- Closes the left side of a circuit breaker's steel box and holds the ends of a shaft and a spring pin.
- Datum: box front and underside of the floor; y runs back, z up.
- Floor: top at z 3. Hood, inside faces: roof z 433, upper back y 165, step z 201, lower back y 200. Its bends are 3 mm inside, 6 mm outside.
- Switching shaft: bearing housing with a 52.02 mm spigot at y 141, z 117, in line with one in the opposite wall.
- Closing spring: 19.9 mm pin at y 78, z 416. A hanger plate holds it too, 45 mm in from the box's outer face. The spring pulls down with 1,430 N at 32.5 mm.
- Lifting: an eye 30 mm wide for a hook, high at the rear. One wall may briefly carry all 105 kg.
- Indoors, -15 to +40 °C. 1,200 a year.

The wall has to close a stepped box and hold a bearing housing, a spring pin and a lifting hook, all in one plane. A flat laser-cut blank of 3 mm S235 does that without a fold; it is welded to floor and hood, then powder-coated.

The outline follows the hood's inside, with 3 mm corners in its bends and 6 mm round the step, so the seams close.

The housing's 52 mm seat is bored after welding, in line with the other wall's, because welding heat would shift a finished hole. The program draws it finished; the laser cuts it to 49 mm.

The seat and the 20 mm pin hole are masked from the powder. A coat of 0.08 mm would narrow the pin hole to 19.84 mm, too tight for the 19.9 mm pin, and spoil the spigot's press fit.

The hanger plate takes most of the spring's pull. The wall gets 1,430 x 12.5 / 43.5 = 410 N, or 410 / (19.9 x 3) = 7 MPa in the 20 mm hole. Above the 30 mm lifting hole 16 mm of steel remain: 1,030 N / (2 x 16 x 3) = 11 MPa in shear. So 3 mm needs no doubling plate.

Four 5.5 mm and four 4 mm holes complete the blank.

CAD program (build123d, mm):

```python
"""Left wall, finished and laid flat: x here is the brief's y, y is its z, and z runs into the box from the wall's outer face."""

from build123d import *

SHEET, BEND_R = 3, 3
BOX_H = 436
BOX_DEEP_TOP = 168
BOX_DEEP = 203
BOX_STEP = 204
ROOF_Z = BOX_H - SHEET
BACK_Y = BOX_DEEP_TOP - SHEET
LIFT_HOLE, LIFT_HOLE_D = Vector(136, 402), 30
WALL_FIXINGS = [(y, z) for y in (76, 170) for z in (12, 72)]
WALL_RELIEFS = [(160, 428), (162, 200), (195, 196), (195, 8)]
HANGER = Vector(78, 416)
MAIN = Vector(141, 117)
HOUSING_SPIGOT = 52


def outline(points):
    """A polygon; a third number rounds that corner."""
    spots = [p if isinstance(p, Vector) else Vector(p[0], p[1]) for p in points]
    turning = sum(a.cross(b).Z for a, b in zip(spots, spots[1:] + spots[:1]))
    with BuildSketch() as sketch:
        Polygon(*(spots if turning > 0 else spots[::-1]), align=None)
        for point, spot in zip(points, spots):
            if not isinstance(point, Vector) and len(point) == 3:
                fillet(sketch.vertices().sort_by_distance(spot)[0], point[2])
    return sketch.sketch


def rounds(diameter, places):
    with BuildSketch() as sketch:
        with Locations(*places):
            Circle(diameter / 2)
    return sketch.sketch


CUT = Mode.SUBTRACT


def wall_outline():
    deep, step = BOX_DEEP - SHEET, BOX_STEP - SHEET
    with BuildSketch() as sketch:
        add(outline([(0, SHEET), (deep, SHEET), (deep, step, BEND_R), (BACK_Y, step, BEND_R + SHEET), (BACK_Y, ROOF_Z, BEND_R), (0, ROOF_Z)]))
        for diameter, places in ((LIFT_HOLE_D, [LIFT_HOLE]), (HOUSING_SPIGOT, [MAIN]), (4, WALL_RELIEFS), (5.5, WALL_FIXINGS)):
            add(rounds(diameter, places), mode=CUT)
    return sketch.sketch


with BuildPart() as wall:
    extrude(wall_outline(), SHEET)
    extrude(rounds(20, [HANGER]), SHEET, mode=CUT)  # for the hanger pin

result = wall.part
```
